- Links an air cylinder's rod to a sliding gripper jaw, in both directions, without passing on side load.
- Datum: the rod's axis.
- Rod end: M10 x 1.25, 19 mm of thread, of which a lock nut takes 5.
- Jaw side: a steel fork 12 mm thick, its 18 mm slot open downward and closed by a round end centred on the datum.
- A plate lies 13.5 mm above the datum, over the whole joint. It is flat to 7 mm beyond the fork's middle, then bends down at an inside radius of 8 mm to stand upright 15 mm beyond it.
- Jaw and rod may be out of line by up to 1 mm, sideways or vertically.
- Load: 800 N peak, push or pull.
- It must not unscrew in service, and a fitter needs to tighten it.
- 100 a year.

A grooved spool does all of this in one turned piece. The neck is 16 mm in an 18 mm slot, which gives 1 mm of float on each side and above. The groove is 12.4 mm wide, so the 12 mm fork has only 0.4 mm of lost motion.

Collars of 30 mm diameter and 5 mm thickness overlap the fork on both sides of its slot. At 800 N they press on roughly 270 mm², about 3 MPa.

A full round collar would strike the plate 13.5 mm above the axis. Two flats, 22 mm across, bring the top down to 11 mm and take a spanner. Under the bend the outer collar still clears by 0.2 mm with the rod 1 mm high and the lost motion taken up. The round part still reaches 15 mm, so once under the plate the spool can rock by less than 20° but not turn round. The rod can turn in its cylinder, so the lock nut, tightened against the spool, is what keeps the thread from unscrewing. The M10 x 1.25 thread runs right through, and 13 mm of it is engaged. Free-cutting steel suits the turning, and zinc protects it.

The model, in FreeCAD:

```python
"""Rod spool: z is the rod's axis, and y is up. Its flats take a spanner, and keep it from turning round under the plate."""

import FreeCAD as App
import Part
from FreeCAD import Vector

SPOOL_D, SPOOL_NECK, SPOOL_COLLAR, SPOOL_GROOVE, SPOOL_FLATS = 30, 16, 5, 12.4, 22
SPOOL_LEN = SPOOL_GROOVE + 2 * SPOOL_COLLAR
EDGE = 0.5
ROD_THREAD = 10

part = Part.makeCylinder(SPOOL_D / 2, SPOOL_LEN)
part = part.makeChamfer(EDGE, [e for e in part.Edges if isinstance(e.Curve, Part.Circle)])

base = Vector(0, 0, SPOOL_COLLAR)
groove = Part.makeCylinder(SPOOL_D, SPOOL_GROOVE, base)
groove = groove.cut(Part.makeCylinder(SPOOL_NECK / 2, SPOOL_GROOVE, base))
part = part.cut(groove)

flats = Part.makeBox(2 * SPOOL_D, SPOOL_FLATS, SPOOL_LEN, Vector(-SPOOL_D, -SPOOL_FLATS / 2, 0))
part = part.common(flats)
part = part.cut(Part.makeCylinder(ROD_THREAD / 2, SPOOL_LEN))

result = part.removeSplitter()
Part.show(result)
```
